At the lower end of a hand pump's cylinder, inside a water tank, a foot valve has to be removable. This part joins the two.

- Cylinder: brass tube, 31.75 mm outside, 1.6 mm wall, entering from above. This joint is permanent and watertight.
- Foot valve: M32 × 1.5 outside thread, 12 mm long, entering from below. A hard washer, 1.5 mm thick and 38 mm outside, seals against this part's lower face and is drawn up with a spanner.
- With the valve off, the piston must come out downwards; its rubber ring measures 29.8 mm.
- The pump is lowered into the tank through a 42.5 mm hole, with this part on it.
- Load: 5 bar inside, which pushes the valve down with about 400 N.
- Always under water. 1,500 a year.

The tube's wall is too thin to give the washer a face or a spanner a hold, so I add a socket of free-cutting brass, turned from 38 mm hexagon. The flats match the washer and let one spanner hold the socket while another turns the valve. The hexagon's corners are turned down to 41.5 mm, which leaves 0.5 mm a side in the 42.5 mm hole.

The tube sits 10 mm deep in a 31.85 mm seat and is soldered. The joint's area is π × 31.75 × 10 = 1,000 mm², so 400 N shears the solder by 0.4 MPa.

The M32 × 1.5 thread runs 13.5 mm deep, including a 4 mm run-out groove, so the valve's thread can't bottom before the washer is tight. Its core and the bore behind it are 30.4 mm, and the piston's ring passes. Thread and sealing face are cut in one chucking, which keeps them square.

CAD program (FreeCAD, mm):

```python
"""Foot socket."""

import math
import FreeCAD as App
import Part
from FreeCAD import Vector

SOLDER = 0.05
RECESS_W, RECESS_OVER = 4, 0.4  # run-out of inside threads
CYLINDER_D = 31.75
FOOT_AF, FOOT_D = 38, 41.5  # hexagons of valve and socket; their corners are turned to pass the pump opening
FOOT_THREAD = 32
SOCKET_L, SOCKET_THREAD_L, SOCKET_BORE, SOCKET_LAP = 25, 13.5, 30.4, 10


def barrel(d, z0, z1):
    """A cylinder on the z axis."""
    return Part.makeCylinder(d / 2, z1 - z0, Vector(0, 0, z0))


def hexagon(flats, corners, height):
    """Spanner flats from z = 0 up, with their corners turned off."""
    r = flats / 2 / math.cos(math.pi / 6)
    points = [
        Vector(r * math.cos(i * math.pi / 3), r * math.sin(i * math.pi / 3), 0)
        for i in range(6)
    ]
    prism = Part.Face(Part.makePolygon(points + points[:1])).extrude(Vector(0, 0, height))
    # the cylinder's seam is turned to the middle of a flat, so that it splits no corner
    turned = barrel(corners, 0, height).rotated(Vector(0, 0, 0), Vector(0, 0, 1), 30)
    return prism.common(turned)


groove_z = SOCKET_THREAD_L - RECESS_W

nut = (
    hexagon(FOOT_AF, FOOT_D, SOCKET_L)
    .cut(barrel(SOCKET_BORE, 0, SOCKET_L))
    .cut(barrel(FOOT_THREAD, 0, groove_z))
    .cut(barrel(FOOT_THREAD + RECESS_OVER, groove_z, SOCKET_THREAD_L))
    .cut(barrel(CYLINDER_D + 2 * SOLDER, SOCKET_L - SOCKET_LAP, SOCKET_L))
)

result = nut
Part.show(result)
```
